To lift both needles off a wafer, the operator of a probe station swings a steel lever through 110°. This is the handle on the lever's end.

- The lever is an 8 mm rod. It ends in a shoulder and, beyond it, an M6 thread 14 mm long.
- The shoulder is 324 mm from the lever's pivot.
- In use the fingers push with less than 15 N, many times an hour.
- The handle must survive 100 N sideways at its very end.
- A cover sheet runs alongside, 11.5 mm from the rod's axis. With the lever down, a deck lies 19 mm below the axis.
- It is touched with bare or gloved hands and wiped with isopropanol, at 15 to 35 °C.
- 60 a year, one per station.

Acetal is smooth to hold, stands isopropanol and needs no finish. Sixty a year don't pay for a mould, so the grip is turned and tapped from black rod.

It is 12 mm in diameter, which leaves 5.5 mm to the cover sheet, and 66 mm long, room for three fingers side by side. Both ends have a 1 mm chamfer.

The M6 thread is 16 mm deep for a stud of 14, so the grip tightens against the rod's shoulder before the stud reaches the end of the thread.

The weak place is where the steel stud ends inside the plastic. From there to the tip is 52 mm, and the section is a tube of 12 mm outside and 6 mm inside, with a modulus of 159 mm³. At 100 N it bends with 100 × 52 / 159 = 33 MPa, about half of what acetal yields at.

CAD program (build123d, mm):

```python
"""Lever grip."""

from build123d import *

UP = (0, 0, 1)
DOWN = (0, 0, -1)
RIGHT = (1, 0, 0)
PITCH = {2: 0.4, 2.5: 0.45, 3: 0.5, 4: 0.7, 5: 0.8, 6: 1, 8: 1.25}
GRIP_D = 12
GRIP_L = 66
GRIP_THREAD = 14
LEVER_M = 6


def facing(way, *points):
    """A place at each point, its z along way; on upright faces its y points up."""
    x_dir = RIGHT if way in (UP, DOWN) else Vector(UP).cross(Vector(way))
    return [Plane(point, x_dir, way).location for point in points]


def rod(d, z0, z1, mode=Mode.ADD):
    with Locations((0, 0, (z0 + z1) / 2)):
        Cylinder(d / 2, z1 - z0, mode=mode)


def drilled(d, depth, places):
    with Locations(*places):
        rod(d, -depth, 0, Mode.SUBTRACT)


def tapped(m, depth, places):
    """A blind thread, with its core hole three pitches deeper. A thread right through is drilled() at its major diameter."""
    drilled(m, depth, places)
    drilled(m - PITCH[m], depth + 3 * PITCH[m], places)


def rims(builder, *ends):
    """The outer edges of the lowest (0) and highest (-1) face."""
    faces = builder.faces().filter_by(Plane.XY).sort_by(Axis.Z)
    return [edge for end in ends for edge in faces[end].outer_wire().edges()]


with BuildPart() as grip:
    rod(GRIP_D, 0, GRIP_L)
    chamfer(rims(grip, 0, -1), 1)
    tapped(LEVER_M, GRIP_THREAD + 2, facing(DOWN, (0, 0, 0)))

result = grip.part
```
